A cup clamp on a 25 mm square rail has a cover outside, 50 x 50 mm, and this part inside. Four M5 screws on a 38 mm square, centred on the rail's axis, come through the cover, reach 12.5 mm past the rail's inner face and pull about 4 kN each. Below, a 50 mm wide arm butts against this part 27 mm under the rail's axis and hooks 2 mm up over its inner face. Two M6 screws, 20 mm apart and 8 mm from the rail's face, come up out of the arm by 12.5 mm. The arm carries a cup that pulls down with 170 N, 44.5 mm from the rail's face. A year's heads take 160.

Two sets of threads cross in this part, and they set its size. I make it 16 mm thick, which puts the M6 screws in mid-thickness with 5 mm of metal on either side, and gives the M5 screws their full 12.5 mm. It is milled from 6061-T6 and anodised; 160 a year doesn't justify a casting that would need the same faces and threads cut.

The face is 50 mm wide like the cover, and 52 mm high, because the lower end runs 2 mm further down into the arm's hook.

The cup tries to pry the arm off about its outer edge: 170 x 44 / 7.5 = 1 kN on the two M6 screws together. Their threads are 15 mm deep in 18.5 mm holes. They pass 3.5 mm from the M5 holes, which go right through.

The model, in CadQuery:

```python
"""Clamp block, lying on its rail face. The origin is on the rail's inner face, level with the rail's axis; x runs along the rail, y points down as mounted, z away from the rail."""

import math
import cadquery as cq

M5 = 5
M6, M6_DRILL = 6, 5
EDGE = 0.5  # broken edges and lead-ins
MOUTH = 0.3  # countersink round a hole
POINT = 118  # drill point angle
CLAMP, CLAMP_PITCH = 50, 38
BLOCK_T, REBATE = 16, 2
HOLDER_PITCH = 20
BLIND_TAP, BLIND_DRILL = 15, 18.5  # depths of thread and drill in the blind M6 holes


def drill_point(d):
    return d / 2 / math.tan(math.radians(POINT / 2))


def tapped(d, drill, depth, drilled):
    """The cutter for a blind tapped hole, countersunk at its mouth: the mouth is at the origin, the hole runs along -y."""
    return (
        cq.Workplane("XY")
        .polyline([
            (0, 0),
            (d / 2 + MOUTH, 0),
            (d / 2, -MOUTH),
            (d / 2, -depth),
            (drill / 2, -depth),
            (drill / 2, -drilled),
            (0, -drilled - drill_point(drill)),
        ])
        .close()
        .revolve(360, (0, 0), (0, 1))
    )


block = (
    cq.Workplane("XY", origin=(0, REBATE / 2, 0))
    .box(CLAMP, CLAMP + REBATE, BLOCK_T, centered=(True, True, False))
    .faces("|Z").edges().chamfer(EDGE)
    .faces("<Z").workplane(origin=(0, 0, 0))
    .rarray(CLAMP_PITCH, CLAMP_PITCH, 2, 2)
    .cskHole(M5, M5 + 2 * MOUTH, 90)
)

# for the arm's screws
holder_hole = tapped(M6, M6_DRILL, BLIND_TAP, BLIND_DRILL)
for s in (-1, 1):
    block = block.cut(holder_hole.translate((s * HOLDER_PITCH / 2, CLAMP / 2 + REBATE, BLOCK_T / 2)))

result = block
```
